The padded part of a watch band has a hollow under its leather skin. Something soft has to fill it, or the skin will dent under a thumb.

- The hollow lies on the band, which curves at 25.5 mm radius. It is about 49 mm long and 13.7 mm wide at its floor.
- Its section is a flat arch: 1.2 mm high in the middle, 0.75 mm high 5 mm to either side, and nothing at the edges. The last 2 mm at each end slope down.
- Stitches run 8 mm either side of the middle and must not catch it.
- It bends with the band, and may get damp from sweat.
- Two go into each watch: 100,000 a year.

A moulded pad could copy the arch exactly, but would need a tool for a piece that nobody sees. Felt gives way, so a plain flat strip will do, die-cut from sheet and laid on the band's curve with glue.

It is 1 mm thick and 10 mm wide. In the middle the skin stands 0.2 mm above it; at its edges the arch is only 0.75 mm high and squeezes the felt by a quarter. That wedges the strip in place and carries the skin's shoulders, where a thumb would dent it first. The edges stay 3 mm from the stitch lines.

It covers 90 degrees of the curve, about 41 mm, and ends some 4 mm short of the hollow at both ends, so it doesn't lift the skin where it slopes down.

The model, in FreeCAD:

```python
"""Filler."""

import FreeCAD as App
import Part
from FreeCAD import Vector

STRAP_T = 1
LOOP_R = 25
COVER_ANGLE = 110
FILLER_W = 10

radius = LOOP_R + STRAP_T
width = FILLER_W
t = STRAP_T

# the felt's section at the start of the arc, swung clockwise about the axis of the band's curve
section = Part.Face(Part.makePolygon([
    Vector(0, -t / 2, -width / 2),
    Vector(0, t / 2, -width / 2),
    Vector(0, t / 2, width / 2),
    Vector(0, -t / 2, width / 2),
    Vector(0, -t / 2, -width / 2),
]))
result = section.revolve(Vector(0, -radius, 0), Vector(0, 0, -1), COVER_ANGLE - 20)

Part.show(result)
```
